- Closes the outer end of a ball-shaped foam knob on a fishing reel, and comes off for servicing with no special tool.
- Datum: the end face of the knob's aluminium core, 14.5 mm across.
- The core has a female M12 × 1 thread, 16 mm deep from the datum.
- Deeper in the core, the head of the screw that holds the knob on reaches to 17.8 mm below the datum.
- The foam's end is level with the datum. A shallow rim in the foam, 30.7 mm across and 0.6 mm high, surrounds the cap's place. Most of the foam there should be covered.
- The palm rubs over it, so no sharp edges; mass at the end of the crank is unwelcome.
- Salt spray. 10,000 a year.

This is a wide, thin head on a threaded stem. I turn it from 6061 aluminium, mill the slot and holes, tumble it to take the edges off, and anodise it against salt.

The head is 30.5 mm across, which fills the foam's rim with 0.1 mm to spare and covers most of the foam's end. It is 2 mm thick in the middle and slopes to 0.9 mm at the edge, so the palm slides over it.

The stem reaches 14 mm into the core, 3.8 mm short of the screw's head. A 2 mm relief under the head lets it seat flat. The stem is bored out to 8.5 mm, which takes metal from the end of the crank, and ten 3.5 mm holes round the head take out more.

A slot, 15 mm long, 1.5 mm wide and 1.2 mm deep, takes a thin coin. Its ends stop about 2.4 mm short of the holes, so the head stays whole between them.

The part in FreeCAD (millimetres):

```python
"""Knob cap."""

import FreeCAD as App
import Part
from FreeCAD import Vector

SLOT_ANGLE = 36
KNOB_CAP_D, KNOB_CAP_T, KNOB_HOLES, KNOB_HOLE_D, KNOB_HOLE_R, COIN_SLOT = 30.5, 2, 10, 3.5, 11.7, (15, 1.5, 1.2)
KNOB_THREAD = 12
KNOB_THREAD_L = 14
KNOB_RELIEF = 2
KNOB_HOLLOW_D = 8.5

Z_AXIS = Vector(0, 0, 1)


def solid(outline, bore=0):
    """Closes a turned outline along the axis or along a bore."""
    points = [(bore / 2, outline[0][1]), *outline, (bore / 2, outline[-1][1])]
    wire = Part.makePolygon([Vector(r, 0, z) for r, z in points + points[:1]])
    return Part.Face(wire).revolve(Vector(0, 0, 0), Z_AXIS, 360)


def knob_cap_outline():
    r, thread = KNOB_CAP_D / 2, KNOB_THREAD / 2
    return [(thread - 0.7, -KNOB_THREAD_L), (thread, 0.7 - KNOB_THREAD_L), (thread, -KNOB_RELIEF), (thread - 0.8, -KNOB_RELIEF), (thread - 0.8, 0), (r, 0), (r, KNOB_CAP_T - 1.1), (r / 2, KNOB_CAP_T)]


def slot_face(length, width, z):
    """Face of a round-ended slot along X, centred on the axis."""
    x, y = (length - width) / 2, width / 2
    edges = [
        Part.LineSegment(Vector(-x, -y, z), Vector(x, -y, z)),
        Part.Arc(Vector(x, -y, z), Vector(length / 2, 0, z), Vector(x, y, z)),
        Part.LineSegment(Vector(x, y, z), Vector(-x, y, z)),
        Part.Arc(Vector(-x, y, z), Vector(-length / 2, 0, z), Vector(-x, -y, z)),
    ]
    return Part.Face(Part.Wire([edge.toShape() for edge in edges]))


length, width, depth = COIN_SLOT
cap = solid(knob_cap_outline())
hollow = Part.makeCylinder(KNOB_HOLLOW_D / 2, KNOB_THREAD_L - KNOB_RELIEF - 0.5, Vector(0, 0, -KNOB_THREAD_L))
hole = Part.makeCylinder(KNOB_HOLE_D / 2, KNOB_CAP_T + 1, Vector(KNOB_HOLE_R, 0, 0))
holes = [hole.rotated(Vector(0, 0, 0), Z_AXIS, i * 360 / KNOB_HOLES) for i in range(KNOB_HOLES)]
slot = slot_face(length, width, KNOB_CAP_T).extrude(Vector(0, 0, -depth))
slot = slot.rotated(Vector(0, 0, 0), Z_AXIS, SLOT_ANGLE)

result = cap.cut([hollow, *holes, slot])
Part.show(result)
```
